On a linear slide, a steel band seals the beam's slot and rises through the moving table. This part, one at each end of the table, lays the band down again and covers the gap. Datum: the table's end face and the beam's top.

- Band: 25 × 0.15 mm, leaves the table 6.2 mm up and lies flat 25 mm from the end face, held by magnet strips in the beam's top
- Table: 60 mm wide, top 15 mm up
- Two lugs, 8 mm wide, stand out 10 mm from the end face, 21.6 mm either side of centre, tops 5.5 mm up, with 2 mm fillets at their roots; M3 threads 5.4 mm from the face
- M3 cap screws with medium thread lock on 7 mm washers, 0.76 N m; heads must not stand proud
- At most 26.3 mm long, or 24.5 mm where over 22 mm off centre
- Must go on with the band already in place
- Keeps two loose parts from sliding out of the table's end: its cover, underside 9.1 mm up, and the 31.2 mm wide slider under the band, underside 4.6 mm up
- Rubs on the band at up to 2 m/s; 2,400 a year

Since the band is laid first, the guide is open below and is set down over it. It runs 0.5 mm above the beam. A 27 mm wide hood covers the 25 mm band, and an edge of 1.2 mm radius at the nose brings it to within 0.35 mm of the beam. The magnet strips draw it down the rest.

Acetal slides well on steel, and 2,400 pieces a year of this shape justify a mould. Walls are about 2 mm with 1° of draft, and everything opens up or down so that two mould halves suffice.

The arms are hollow and drop over the table's lugs. Between lug and washer lies 1.5 mm of acetal. The screw pulls with 0.76 / (0.2 × 0.003) = 1,270 N; on the washer's 29 mm² that is 43 MPa. A bare 5.5 mm head would give 86 MPa, too much for acetal. Even at 43 MPa acetal creeps and the screw loses part of its pull, so thread lock must keep it from turning. The recess leaves the head 1 mm below the top.

At 26 mm long, with its sides swept back, the guide stays inside the limits.

The part in CadQuery (millimetres):

```python
"""Band guide. Open below, it is set down over the laid band and screwed to the lugs. Origin at the table's end face, on the guide's underside, 0.5 mm above the beam's top. LUG_Z and GUIDE_Z count from the beam's base, 45 mm below its top."""

import cadquery as cq

EDGE_R = 3
TABLE_L = 70
TABLE_W = 60
CARRIAGE_L = 122
LUG_W, LUG_Z, LUG_R = 8, 50.5, 2                       # carry the band guides
GUIDE_L, GUIDE_TOP, GUIDE_SWEEP, GUIDE_WALL, GUIDE_DRAFT = (CARRIAGE_L - TABLE_L) / 2, 11, 3.5, 2, 1
HOOD_W, HOOD_ROOT, HOOD_TIP, GUIDE_BLEND = 27, 9.7, 7.1, 0.5
GUIDE_Z, GUIDE_RIB, NOSE_R = 45.5, 1.8, 1.2            # underside; wall between hood and arms; edge that lays the band down
GUIDE_SCREW_X, GUIDE_SCREW_Y, GUIDE_BOSS_D = 5.4, 21.6, 10
GUIDE_CBORE_D, GUIDE_SEAT_T = 7.4, 1.5                 # a loose washer spreads each screw's pressure on the acetal
GUIDE_GAP = 0.2                                        # seam between guide and table, which takes the gate's scar
SCREWS = {3: (0.5, 3.4, 5.5, 2.5), 4: (0.7, 4.5, 7, 3), 5: (0.8, 5.5, 8.5, 4), 6: (1, 6.6, 10, 5)}
CLEAR = {d: row[1] for d, row in SCREWS.items()}


def guide_plan(inset=0):
    root, side, heel = GUIDE_GAP + inset, TABLE_W / 2 - inset, GUIDE_L - GUIDE_SWEEP - inset
    corners = [(root, -side), (heel, -side), (GUIDE_L - inset, -HOOD_W / 2),
               (GUIDE_L - inset, HOOD_W / 2), (heel, side), (root, side)]
    return (
        cq.Sketch()
        .polygon([*corners, corners[0]])
        .vertices("(<Y or >Y) and (not <X)")
        .fillet(EDGE_R - inset)
        .reset()
    )


def above_hood(drop=0):
    """The space above the hood's sloping top, or above a plane that lies lower by drop."""
    plane = cq.Plane((0, 0, HOOD_ROOT - drop), (GUIDE_L, 0, HOOD_TIP - HOOD_ROOT), (HOOD_ROOT - HOOD_TIP, 0, GUIDE_L))
    return cq.Workplane(plane).rect(8 * GUIDE_L, 4 * GUIDE_L).extrude(2 * GUIDE_TOP)


def guide_hollows():
    """The room under the two arms, which the table's lugs enter, and under the hood."""
    seat, nose = LUG_Z - GUIDE_Z, GUIDE_L - GUIDE_WALL
    middle = cq.Workplane().rect(4 * GUIDE_L, HOOD_W + 2 * GUIDE_RIB).extrude(GUIDE_TOP, taper=-GUIDE_DRAFT)
    bosses = (
        cq.Workplane(origin=(0, 0, seat))
        .pushPoints([(0, -GUIDE_SCREW_Y), (0, GUIDE_SCREW_Y)])
        .slot2D(2 * GUIDE_SCREW_X + GUIDE_BOSS_D, GUIDE_BOSS_D)
        .extrude(GUIDE_TOP - seat, taper=-GUIDE_DRAFT)
    )
    lugs = (
        cq.Workplane()
        .pushPoints([(1, -GUIDE_SCREW_Y), (1, GUIDE_SCREW_Y)])
        .rect(2 * GUIDE_WALL, LUG_W + 2 * LUG_R + 0.3)
        .extrude(seat, taper=GUIDE_DRAFT)
    )
    arms = (
        cq.Workplane()
        .placeSketch(guide_plan(GUIDE_WALL))
        .extrude(GUIDE_TOP - GUIDE_WALL, taper=GUIDE_DRAFT)
        .cut(middle)
        .edges()
        .filter(lambda e: e.Center().z > 1)
        .fillet(GUIDE_BLEND)
        .cut(bosses)
        .union(lugs)
    )
    lip = (
        cq.Workplane("XZ")
        .moveTo(nose - 3, -1)
        .lineTo(GUIDE_L, -1)
        .lineTo(GUIDE_L, 0)
        .lineTo(nose - 0.1 + NOSE_R, 0)
        .tangentArcPoint((nose - 0.1, NOSE_R), relative=False)
        .lineTo(nose - 0.1, 2)
        .lineTo(nose - 3, 2)
        .close()
        .extrude(HOOD_W / 2 - 0.1, both=True)
    )
    hood = (
        cq.Workplane()
        .center((nose - 1) / 2, 0)
        .rect(nose + 1, HOOD_W)
        .extrude(GUIDE_TOP, taper=GUIDE_DRAFT)
        .cut(above_hood(GUIDE_WALL))
        .edges()
        .filter(lambda e: e.Center().x > 1 and e.Center().z > 1)
        .fillet(GUIDE_BLEND)
        .union(lip)
    )
    return arms.union(hood)


screws = [(GUIDE_SCREW_X, y) for y in (-GUIDE_SCREW_Y, GUIDE_SCREW_Y)]
recess = (
    cq.Workplane(cq.Plane((0, 0, GUIDE_TOP), (1, 0, 0), (0, 0, -1)))
    .rect(4 * GUIDE_L, HOOD_W)
    .extrude(GUIDE_TOP, taper=GUIDE_DRAFT)
    .intersect(above_hood())
    .edges("not >Z")
    .filter(lambda e: e.Length() > 2 * GUIDE_L)
    .fillet(GUIDE_BLEND)
)
counterbores = (
    cq.Workplane(origin=(0, 0, LUG_Z + GUIDE_SEAT_T - GUIDE_Z))
    .pushPoints(screws)
    .circle(GUIDE_CBORE_D / 2)
    .extrude(GUIDE_TOP, taper=-GUIDE_DRAFT)
)
guide = (
    cq.Workplane()
    .placeSketch(guide_plan())
    .extrude(GUIDE_TOP, taper=GUIDE_DRAFT)
    .faces(">Z")
    .edges("not <X")
    .fillet(GUIDE_BLEND)
    .cut(recess)
    .cut(guide_hollows())
    .cut(counterbores)
    .copyWorkplane(cq.Workplane(origin=(0, 0, GUIDE_TOP)))
    .pushPoints(screws)
    .hole(CLEAR[3])
)

result = guide
```
